- **Job:** the fixed outer raceway of a needle roller bearing in a gearbox. It also keeps the rollers and their cage from moving out endwise.
- **Datum:** the bearing's axis and mid-plane.
- **Housing:** plain 40 K7 bore; the ring is pressed in. Up to 22 mm of width is free, and a shoulder and snap ring bear on the end faces.
- **Rollers:** 24, 2.5 mm in diameter and 15.8 mm long with 0.4 mm corners. Their outer sides touch a 35.025 mm circle. They need 0.1 to 0.4 mm of end play at these sizes.
- **Cage:** 32.8 mm outside, 19 mm long, floating up to 0.3 mm either way. It slides in whole from one end, is centred by this ring, and must not stand out of it.
- **Oil:** from a 3 mm drilling in the housing at the mid-plane, at any angle.
- **Load:** 22 kN radial peak from one known direction; no axial load.
- **Quantity:** 200,000 a year.

The rollers roll on this part under 22 kN, so it is 100Cr6, turned from tube, hardened and ground, with a superfinished raceway.

The section is a channel that opens inward. Two ribs, 16.1 mm apart, give the rollers 0.3 mm of end play. Their 33 mm bores let the cage through and centre it with 0.2 mm on the diameter. At 20 mm wide, the ring covers the cage by 0.5 mm at each end, more than its float.

Each raceway corner has a relief, 0.5 mm wide and 0.2 mm deep, where the grinding wheel runs out. The 15.1 mm land between them covers the 15.0 mm that a centred roller bears on.

Because the drilling's angle varies, a groove 3.6 mm wide and 0.5 mm deep runs right round the outside. It leaves 1.99 mm of wall. One 2 mm hole leads on to the raceway and is fitted away from the load.

A lead-in 1.4 mm long, a 10 degree cone with a rounded edge, starts the ring in its housing from either end.

CAD program (CadQuery, mm):

```python
"""Outer ring. Channel section that opens inward; the origin is its middle."""

import math

import cadquery as cq

SHAFT_D = 30  # runs on a hardened, ground shaft 30 h5
OUTSIDE_D = 40  # seats in a housing bore 40 K7
WIDTH = 20
BORE_PLAY = 0.025  # 30 F6 under the rollers, +0.020 to +0.033: each gauged ring gets rollers of one 2 micron band
ROLLER_D = 2.5
ROLLER_L = 15.8
PITCH_D = SHAFT_D + BORE_PLAY + ROLLER_D
RACE_D = PITCH_D + ROLLER_D
END_PLAY = 0.3  # rollers between the ribs and in the windows
RACE_W = ROLLER_L + END_PLAY
RIB_D = 33
RIB_CHAMFER = 0.5
LEAD_IN_L = 1.4  # cone that starts the ring in its housing
LEAD_IN_ANGLE = 10
EDGE_R = 0.7
GROOVE_W = 3.6
GROOVE_DEPTH = 0.5
RELIEF_W = 0.5  # run-out for the grinding wheel, under the rollers' corners; square where a form tool would round it
RELIEF_DEPTH = 0.2
OIL_HOLE_D = 2

lead_in_depth = LEAD_IN_L * math.tan(math.radians(LEAD_IN_ANGLE))

ring = (
    cq.Workplane("XZ")
    .polyline(
        [
            (RIB_D / 2, -WIDTH / 2 + RIB_CHAMFER),
            (RIB_D / 2 + RIB_CHAMFER, -WIDTH / 2),
            (OUTSIDE_D / 2 - lead_in_depth, -WIDTH / 2),
            (OUTSIDE_D / 2, -WIDTH / 2 + LEAD_IN_L),
            (OUTSIDE_D / 2, WIDTH / 2 - LEAD_IN_L),
            (OUTSIDE_D / 2 - lead_in_depth, WIDTH / 2),
            (RIB_D / 2 + RIB_CHAMFER, WIDTH / 2),
            (RIB_D / 2, WIDTH / 2 - RIB_CHAMFER),
        ]
    )
    .close()
    .revolve(360, (0, 0, 0), (0, 1, 0))
    .edges(cq.selectors.RadiusNthSelector(-2))
    .fillet(EDGE_R)
)

# Raceway between the ribs, with a relief in each corner
ring = ring.cut(cq.Workplane("XY").cylinder(RACE_W, RACE_D / 2))
relief = cq.Workplane("XY").cylinder(RELIEF_W, RACE_D / 2 + RELIEF_DEPTH)
for z in (-(RACE_W - RELIEF_W) / 2, (RACE_W - RELIEF_W) / 2):
    ring = ring.cut(relief.translate((0, 0, z)))

# Oil groove
groove = (
    cq.Workplane("XZ")
    .moveTo(OUTSIDE_D / 2, -GROOVE_W / 2)
    .threePointArc((OUTSIDE_D / 2 - GROOVE_DEPTH, 0), (OUTSIDE_D / 2, GROOVE_W / 2))
    .close()
    .revolve(360, (0, 0, 0), (0, 1, 0))
)
ring = ring.cut(groove)

# Oil hole from the groove to the raceway
ring = ring.cut(cq.Workplane("ZX").circle(OIL_HOLE_D / 2).extrude(OUTSIDE_D / 2))

result = ring
```
